Job: roll along the underside of an aluminium rail and keep a hanging robot's wheels pressed on its top.

Neighbours, measured along a fixed 10 mm pin from the rail's middle:
- The rail is 30 mm wide with 3 mm corner radii. Its underside is 9 mm above the pin's axis.
- A shoulder at 24.5 mm on one side and a shim at 16.5 mm on the other bound the space.
- Two sealed ball bearings, 10 × 15 × 4 mm, sit on the pin, one at each end of that space.

Loads: 66 N all the time, 455 N when somebody leans on the robot. Speed: 0.5 m/s along the rail. It must not wear the rail's anodised face, and it works in dust, damp and ammonia. Production needs 300 a year.

The axis height gives a diameter of 18 mm, which turns at 530 rpm at full speed. Acetal suits that: it is softer than the anodised rail, takes up little water and needs no coating.

The space is 41.0 mm long. I make the roller 40.8 mm, so 0.2 mm of end play remains. Each end has a seat 4 mm deep and 14.92 mm across, so the bearing's outer ring is pressed in by 0.08 mm; plastic needs more press than metal would. Between the seats the bore is 13 mm, which leaves a shoulder for each bearing and clears the pin by 1.5 mm all round.

The wall is 2.5 mm there. With 455 N at the rail's middle, the tube between its bearings bends at about 10 MPa, low for acetal. It is turned from rod and chamfered 0.4 mm at the ends.

The model, in build123d:

```python
"""Keeper roller. Runs on a sealed ball bearing at each end.

z runs along the pin from the roller's end at the shoulder, 24.5 mm from the rail's middle.
"""

from build123d import *

SLIP = 0.2
ROLLER_D = 18
PIN_HEAD_L = 8
PIN_END = -33
PIN_SHIM = (12, 0.5)
ROLLER_BEARING, ROLLER_BORE, ROLLER_PRESS = (15, 4), 13, 0.08  # 6700: outside, width
BEAM_X = (17, 27)


def half_section(points):
    """The outline (radius, z) of a turned piece."""
    with BuildSketch(Plane.XZ) as section:
        with BuildLine():
            Polyline(*points, close=True)
        make_face()
    return section.sketch


def chamfered(radius, length, c=0.4):
    return [(radius - c, 0), (radius, c), (radius, length - c), (radius - c, length)]


PIN_NECK = PIN_END + PIN_HEAD_L
ROLLER_X = PIN_NECK + PIN_SHIM[1]
ROLLER_L = BEAM_X[0] - PIN_SHIM[1] - SLIP - ROLLER_X
ROLLER_OUTSIDE, ROLLER_SEAT_R = chamfered(ROLLER_D / 2, ROLLER_L), (ROLLER_BEARING[0] - ROLLER_PRESS) / 2
ROLLER_SEAT = [(ROLLER_SEAT_R + 0.3, 0), (ROLLER_SEAT_R, 0.3), (ROLLER_SEAT_R, ROLLER_BEARING[1]), (ROLLER_BORE / 2, ROLLER_BEARING[1])]
ROLLER_FAR_SEAT = [(r, ROLLER_L - z) for r, z in ROLLER_SEAT]

with BuildPart() as roller:
    revolve(half_section([*ROLLER_OUTSIDE, *ROLLER_FAR_SEAT, *ROLLER_SEAT[::-1]]), Axis.Z)

result = roller.part
```
